Robot cables up to 6 mm thick enter a turning steel tube, 50 mm inside and 53 mm outside, whose end lies flush with a fixed flat cover, the datum. A guide on that cover must lead them in without chafing while they twist by 200° each way and slide a little. They are tied on the tube's axis, 188 mm before the cover. The cover offers three M4 threads on an 88 mm circle; midway between them, on a 90 mm circle, stand three screw heads 7 mm across and 4 mm high. The place is dry and indoors, and 40 guides are needed a year.

The cables need a mouth with no edge, so the bore opens from 48 mm over an 11 mm radius, nearly twice the thickness of a cable. That would be too tight to bend them round, but they come in along the axis and only brush it. That makes the guide 14 mm high. The tube turns and the guide does not, so a rebate 58 mm across and 1 mm deep keeps them apart. The screw holes let the guide sit 0.25 mm off centre, so with a bore as wide as the tube's, the tube's steel edge could stand proud and chafe the cables. At 48 mm the guide's bore is 1 mm narrower on each side, which is more than that play, and its lower edge is rounded by 1 mm.

A 96 mm flange, 6 mm thick, takes the three M4 screws. Three notches 9 mm wide let it sit flat round the cover's own screw heads, and they end 40.5 mm from the centre, outside the mouth's wall.

PA12 is kind to cable sheaths. At 40 a year a mould would not pay, so the part is sintered from powder and then tumbled, which smooths the surface that the cables rub on.

The part in FreeCAD (millimetres):

```python
"""Roll bush."""

import math
import FreeCAD as App
import Part
from FreeCAD import Vector

CLEARANCE = {3: 3.4, 4: 4.5, 5: 5.5, 6: 6.6, 8: 9, 10: 11, 12: 13.5, 16: 18}


def polar(r, angle):
    return r * math.cos(math.radians(angle)), r * math.sin(math.radians(angle))


def ring_of(pcd, count, start=0):
    return tuple(polar(pcd / 2, start + 360 * k / count) for k in range(count))


def line(x0, z0, x1, z1):
    return Part.LineSegment(Vector(x0, 0, z0), Vector(x1, 0, z1)).toShape()


def arc(x, z, r, start):
    """A quarter turn in the XZ plane, anticlockwise round (x, z)."""
    points = [Vector(x, 0, z) + Vector(math.cos(a), 0, math.sin(a)) * r
              for a in (math.radians(start + turn) for turn in (0, 45, 90))]
    return Part.Arc(*points).toShape()


def slot(x, y, length, width, angle=0):
    reach, r = (length - width) / 2, width / 2
    face = Part.Face(Part.Wire([
        Part.LineSegment(Vector(-reach, -r, 0), Vector(reach, -r, 0)).toShape(),
        Part.Arc(Vector(reach, -r, 0), Vector(reach + r, 0, 0), Vector(reach, r, 0)).toShape(),
        Part.LineSegment(Vector(reach, r, 0), Vector(-reach, r, 0)).toShape(),
        Part.Arc(Vector(-reach, r, 0), Vector(-reach - r, 0, 0), Vector(-reach, -r, 0)).toShape(),
    ]))
    face.Placement = App.Placement(Vector(x, y, 0), App.Rotation(Vector(0, 0, 1), angle))
    return face


PASSAGE = 50
ROLL_BUSH = 14  # the bush leads the harness into the turning tube over a round mouth
ROLL_COVER_SPOTS = (polar(45, 0), polar(45, 120), polar(45, 240))
ROLL_BUSH_SPOTS, ROLL_BUSH_SCREW, ROLL_BUSH_GRIP = ring_of(88, 3, 60), 4, 6

bore, r, flare = PASSAGE / 2 - 1, 48, ROLL_BUSH - 3  # narrower than the tube, to keep the cables off its steel edge
profile = Part.Wire([
    arc(bore + 1, 2, 1, 180),
    line(bore + 1, 1, bore + 5, 1),
    line(bore + 5, 1, bore + 5, 0),
    line(bore + 5, 0, r, 0),
    line(r, 0, r, ROLL_BUSH_GRIP),
    line(r, ROLL_BUSH_GRIP, 38, ROLL_BUSH_GRIP),
    line(38, ROLL_BUSH_GRIP, 38, ROLL_BUSH - 1),
    arc(37, ROLL_BUSH - 1, 1, 0),
    line(37, ROLL_BUSH, bore + flare, ROLL_BUSH),
    arc(bore + flare, ROLL_BUSH - flare, flare, 90),
    line(bore, ROLL_BUSH - flare, bore, 2),
])
bush = Part.Face(profile).revolve(Vector(0, 0, 0), Vector(0, 0, 1), 360)

for x, y in ROLL_COVER_SPOTS:
    notch = slot(1.1 * x, 1.1 * y, 18, 9, math.degrees(math.atan2(y, x)))
    bush = bush.cut(notch.extrude(Vector(0, 0, ROLL_BUSH)))
for x, y in ROLL_BUSH_SPOTS:
    bush = bush.cut(Part.makeCylinder(CLEARANCE[ROLL_BUSH_SCREW] / 2, ROLL_BUSH_GRIP, Vector(x, y, 0)))

result = bush.removeSplitter()
Part.show(result)
```
